- Slides in a compressed-air valve to join and part five passages, and is driven by air on its own ends.
- Bore: 16 mm H7. Measured from the middle, both ways, its sealing lands run from 3.25 to 8.25 mm and from 17.75 to 22.75 mm. Between 8.25 and 17.75 mm the bore widens, starting with 25° ramps.
- Four T-section rubber rings, one for each land: inside diameter 8.8 mm, base 1.3 mm wide and 14 mm across, lip 0.15 mm a side over the bore. All four must touch at mid-stroke.
- Two 12 × 2 mm O-rings close the end chambers, beyond 30 mm from the middle.
- Stops 98 mm apart; 8 mm of travel.
- At least 44 mm² for air along the spool.
- Up to 201 N on an end, and 10 bar across any ring.
- Damp air, often without oil. 3,000 needed yearly.

Stops 98 mm apart and 8 mm of travel make it 90 mm long. I turn it from 303 stainless, which stands damp air and cuts well, with tailstock support for the slender stem and all seal grooves in one chucking.

A lip touches its ramp until 0.15 / tan 25° = 0.32 mm past the land. I set each pair of rings 9.2 mm apart around lands 9.5 mm apart, so at mid-stroke every lip is only 0.15 mm past and still touches.

The ring grooves are 1.5 mm wide with a 9 mm root, in collars 3.5 mm long, so deep walls back the rubber. The waists are 9 mm too, leaving 137 mm² for air; 201 N stresses them to about 3 MPa. O-ring grooves of 12.35 mm root give 9% squeeze, low enough for sliding. Sharp groove mouths can cut the rubber, so both edges of all six are broken by 0.15 mm.

The part in OpenSCAD (millimetres):

```openscad
// Spool.

$fn = 96;

BODY_L = 104;
EDGE = 0.3;
BORE = 16;  // H7 over the anodising
GALLERY_W = 5;
GALLERY_PITCH = 13;
RAMP_L = 2.25;  // at the outlets, where the T-seals run on and off: it rises above a lip that 10 bar lifts
BUMPER_T = 3;
STROKE = 8;
SPOOL_L = BODY_L - 2 * BUMPER_T - STROKE;
SPOOL_D = BORE - 0.2;
WAIST_D = 9;
WAIST_R = 0.5;
COLLAR_L = 3.5;
PISTON_L = 8;
SEAL_SPAN = GALLERY_W + 2 * RAMP_L - 0.3;
SEALS = [for (i = [-1, 1], j = [-1, 1]) i * GALLERY_PITCH + j * SEAL_SPAN / 2];  // one for each land
PISTONS = [for (side = [-1, 1]) side * (SPOOL_L - PISTON_L) / 2];
COLLARS = concat([for (z = SEALS) [z, COLLAR_L]], [for (z = PISTONS) [z, PISTON_L]]);
SEAL_GROOVE_D = 9;  // deep and narrow: its walls back the seal and keep it in
SEAL_GROOVE_W = 1.5;
RING_GROOVE_D = 12.35;
RING_GROOVE_W = 2.6;
GROOVE_R = 0.2;  // root
GROOVE_EDGE = 0.15;  // mouth, broken so that it doesn't cut the rubber
GROOVES = concat([for (z = SEALS) [z, SEAL_GROOVE_D, SEAL_GROOVE_W]],
                 [for (z = PISTONS) [z, RING_GROOVE_D, RING_GROOVE_W]]);
eps = 0.01;

module collar(length) {
    hull() {
        square([SPOOL_D, length - 2 * EDGE], center = true);
        square([SPOOL_D - 2 * EDGE, length], center = true);
    }
}

module groove(root, width) {
    translate([root / 2, -width / 2])
        offset(r = GROOVE_R) offset(delta = -GROOVE_R)
            square([SPOOL_D, width]);
    // 45° flanks that break both edges of the mouth
    mouth = width / 2 + GROOVE_EDGE;
    polygon([[SPOOL_D / 2 - mouth, 0], [SPOOL_D / 2 + eps, -mouth - eps], [SPOOL_D / 2 + eps, mouth + eps]]);
}

module outline() {
    // Fillets where the collars meet the waist
    offset(r = -WAIST_R) offset(delta = WAIST_R)
        union() {
            square([WAIST_D, SPOOL_L], center = true);
            for (c = COLLARS)
                translate([0, c[0]]) collar(c[1]);
        }
}

module half() {
    difference() {
        intersection() {
            outline();
            translate([0, -SPOOL_L / 2 - eps])
                square([SPOOL_D, SPOOL_L + 2 * eps]);
        }
        for (g = GROOVES)
            translate([0, g[0]]) groove(g[1], g[2]);
    }
}

// A centre hole from turning stays in one end and is not drawn
rotate_extrude() half();
```
